A motor stands upright with its shaft pointing down, and a spur pinion of less than 1 kg hangs on that shaft by a key. Please design what keeps it from dropping off.

The pinion's bore is 22 mm. At its lower end it opens into a well 32 mm across and 23 mm deep. The shaft ends 1 mm short of the well's floor and has an M6 thread, 18 mm deep, in its tip. The pinion must be pulled up against the shaft's shoulder, not just caught. Spur teeth give no thrust, so there is only the weight and vibration. It runs in warm grease. One per robot, 400 a year.

A thick washer under an M6 screw does the job: it spans the 22 mm bore and presses on the floor of the well. Because the shaft ends 1 mm short, the screw pulls on the pinion and not on the shaft's end. The screw is an M6x16 with a locking patch, since vibration could work a plain one loose in the grease; 11 mm of it sit in the shaft's thread.

The washer is 30 mm across. That leaves 1 mm all round in the well and covers the floor for about 3.5 mm outside the chamfered bore. The hole is 6.6 mm, so the washer can shift by only 0.3 mm and never touches the well's wall. It is 4 mm thick; with the screw's head it takes 10 of the 23 mm.

Tighten the screw to 5 N m, not to the 10 N m usual for M6. At 10 N m it pulls with about 10 kN. From the head's rim, at a radius of 5 mm, to the bore's edge at 11.5 mm, that bends the washer with 10,000 / π x 6.5 = 20,700 N mm. Its section of (30 - 6.6) x 4² / 6 = 62 mm³ then sees about 330 N/mm², and S235 yields at 235. At 5 N m it is half of that at most. The locking patch's drag can take up to about 3 N m of the 5, and the 2 kN then left still hold a pinion that weighs less than 10 N.

It is a flat ring with no fit, so it is laser cut from S235 plate, tumbled to take off the burr that would otherwise end up in the grease, and blackened.

The model, in FreeCAD:

```python
"""End washer."""

import FreeCAD as App
import Part
from FreeCAD import Vector

CLEARANCE = {6: 6.6}
END_WASHER = (30, 4)


def ring(bore, d, z0, z1):
    base = Vector(0, 0, z0)
    return Part.makeCylinder(d / 2, z1 - z0, base).cut(Part.makeCylinder(bore / 2, z1 - z0, base))


def make_end_washer():
    return ring(CLEARANCE[6], END_WASHER[0], 0, END_WASHER[1])


result = make_end_washer()
Part.show(result)
```
